A rubber track belt runs over two toothed acetal wheels. Each wheel has a flange on one side only, so that the belt can be laid on. This part closes the other side afterwards, for good.

Requirements, measured from the wheel's open end face and its axis:

- Rim bore: 29 mm; ribs inside it begin 4 mm deep.
- The wheel's hub, up to 10.6 mm across, sticks out 1.5 mm.
- The belt's inner face lies at a radius of 17.5 mm, and its tread at 20 mm, on the glass. The flange must never touch the glass.
- A fixed wall stands 2 mm from the end face.
- When the robot turns on the spot, the belt may push outward with 24 N.
- The belt is already in place and covers the rim, so no tool can support the rim from outside.
- 240,000 a year.

The joint must be permanent, quick and centred, with only 2 mm of room outside. A moulded acetal ring, welded ultrasonically to the acetal wheel, needs no screws.

The ring is 1.4 mm thick, which leaves 0.6 mm to the wall. Its radius of 18.8 mm stands 1.3 mm above the belt's inner face and stays 1.2 mm off the glass.

A spigot 2.8 mm long, 0.15 mm smaller in radius than the bore, leads the ring in and stops short of the ribs. At its foot stand twelve lugs, 1.2 mm wide and 0.8 mm high, which overlap the bore by 0.3 mm. That overlap melts and forms a shear joint. A full ring of melt would spread the unsupported rim more, so the lugs are narrow.

Their weld area is 12 x 1.2 x 0.8 = 11.5 mm², so 24 N gives 2.1 MPa on average. The gate is on the flat face.

CAD program (build123d, mm):

```python
"""Wheel flange. Its spigot leads it into the wheel's rim, and the lugs at the spigot's foot are welded in as a shear joint; they are narrow, as no nest backs the rim under the belt."""

from build123d import *

RIB = 1.2
DRAFT = 0.5
WELD_SHEAR, WELD_DEPTH = 0.3, 0.8  # ultrasonic shear joints are drawn as moulded: so much a side melts away over that depth
FLANGE_R = 18.8
FLANGE_T = 1.4
FLANGE_LUGS = 12
RIM_BORE = 29


def strips(*spans):
    """Rectangles, each from (x0, y0) to (x1, y1), as one sketch."""
    with BuildSketch() as sketch:
        for x0, y0, x1, y1 in spans:
            with Locations(((x0 + x1) / 2, (y0 + y1) / 2)):
                Rectangle(abs(x1 - x0), abs(y1 - y0))
    return sketch.sketch


def grow(sketch, z0, z1, draft=DRAFT, mode=Mode.ADD):
    """Extrudes a sketch from z0, where it has its size, to z1; it narrows on the way."""
    extrude(Pos(0, 0, z0) * sketch, amount=abs(z1 - z0), dir=(0, 0, z1 - z0), taper=draft, mode=mode)


with BuildPart() as flange:
    with BuildSketch(Plane.XZ):
        r = RIM_BORE / 2 - 0.15
        Polygon((r - 1.4, -FLANGE_T), (FLANGE_R, -FLANGE_T), (FLANGE_R, 0), (r, 0), (r - 0.03, 2.4), (r - 0.4, 2.8), (r - 1.4, 2.8), align=None)
    revolve()
    for k in range(FLANGE_LUGS):
        grow(Rot(0, 0, 360 * k / FLANGE_LUGS) * strips((r - 0.5, -RIB / 2, RIM_BORE / 2 + WELD_SHEAR, RIB / 2)), 0, WELD_DEPTH, 0)

result = flange.part
```
